- Drives the crown wheel of a toy drone's rotor at 5.33 to 1.
- Datum: the rotor axis; distances run out along the motor's axis, which crosses it.
- Motor: face at 9.6 mm; knurled 1 mm shaft reaching in to 5.6 mm, with some end float.
- Crown wheel: acetal, 48 teeth, module 0.3, 20° pressure angle, lying between 6.9 and 7.8 mm. Its pitch plane is 1.44 mm from the motor's axis. The wheel's teeth already include the backlash.
- The bearing tower takes up everything inside 3.5 mm.
- Duty: 1.1 mN m at 45,000 rpm, dry, no lubricant.
- Four per craft, 600,000 a year.

48 / 5.33 gives nine teeth. So few would be undercut on a standard profile, so the teeth are shifted outward by 0.3 module, which also puts the pitch plane at 1.44 mm. The tooth force is small: 1.1 mN m / 1.35 mm = 0.8 N. Acetal carries that, and moulding forms the teeth without cutting. But the wheel is acetal too, and acetal wears fast when it runs dry against itself, here at a pitch speed of 6.4 m/s. Before it is made, the pinion must change to nylon 66, which wears far less against acetal, carries 0.8 N as well and is moulded the same way.

The teeth are 1.8 mm wide, from 6.2 to 8.0 mm, and overlap the wheel's at both ends. A plain collar follows on the inner side. It starts 0.7 mm inside the wheel's teeth, so shaft float does not bring it into them.

The bore is 0.96 mm for a press on the knurl. It is blind and 2.4 mm deep, so the shaft's end sets the pinion's position. The root circle leaves almost 0.6 mm of wall round the bore.

The part in FreeCAD (millimetres):

```python
"""Pinion. z = 0 is the outer end of its teeth, 8.0 mm from the rotor axis; z runs inward, toward that axis."""

import math
import FreeCAD as App
import Part
from FreeCAD import Vector

LEAD_IN = 0.3
MOTOR_X = 9.6
MOTOR_SHAFT_D = 1.0
MOTOR_SHAFT_L = 4
MODULE = 0.3
PINION_TEETH = 9
PRESSURE = 20
SHIFT = 0.3
PINION_TIP = 0.8
PINION_ROOT = 1.25
PINION_X, PINION_W, COLLAR_W, PRESS = 6.2, 1.8, 1.65, 0.04  # the teeth run on inside the wheel's, so that the collar stays clear of them as the motor's shaft floats


def polar(r, degrees):
    return Vector(r * math.cos(math.radians(degrees)), r * math.sin(math.radians(degrees)), 0)


def bore(d, high, lead=LEAD_IN):
    """The pin of a hole with a lead-in chamfer at its mouth, z = 0."""
    mouth = Part.makeCone(d / 2 + lead, d / 2, LEAD_IN)
    return mouth.fuse(Part.makeCylinder(d / 2, high - LEAD_IN, Vector(0, 0, LEAD_IN)))


def involute(angle):
    return math.tan(angle) - angle


def tooth_angle(r):
    """Half the angle that a pinion tooth spans at radius r."""
    pitch_r, alpha = MODULE * PINION_TEETH / 2, math.radians(PRESSURE)
    thick = MODULE * (math.pi / 2 + 2 * SHIFT * math.tan(alpha))
    return thick / (2 * pitch_r) + involute(alpha) - involute(math.acos(min(pitch_r * math.cos(alpha) / r, 1)))


PINION_R = MODULE * (PINION_TEETH / 2 + SHIFT)  # from its axis to the wheel's pitch plane

root, tip = PINION_R - PINION_ROOT * MODULE, PINION_R + PINION_TIP * MODULE
base = MODULE * PINION_TEETH / 2 * math.cos(math.radians(PRESSURE))


def spot(r, way, turn):
    return polar(r, turn + way * math.degrees(tooth_angle(r)))


edges = []
for k in range(PINION_TEETH):
    turn, step = k * 360 / PINION_TEETH, 360 / PINION_TEETH
    left, right = [[spot(r, way, turn) for r in (root, base, (base + tip) / 2, tip)] for way in (-1, 1)]
    edges += [
        Part.LineSegment(left[0], left[1]).toShape(),
        Part.Arc(left[1], left[2], left[3]).toShape(),
        Part.LineSegment(left[3], right[3]).toShape(),
        Part.Arc(right[3], right[2], right[1]).toShape(),
        Part.LineSegment(right[1], right[0]).toShape(),
        Part.Arc(right[0], polar(root, turn + step / 2), spot(root, -1, turn + step)).toShape(),
    ]

part = Part.Face(Part.Wire(edges)).extrude(Vector(0, 0, PINION_W))
part = part.fuse(Part.makeCylinder(tip + 0.05, COLLAR_W, Vector(0, 0, PINION_W))).removeSplitter()
part = part.cut(bore(MOTOR_SHAFT_D - PRESS, PINION_X + PINION_W - MOTOR_X + MOTOR_SHAFT_L, 0.15))  # it stops on the shaft's end

result = part
Part.show(result)
```
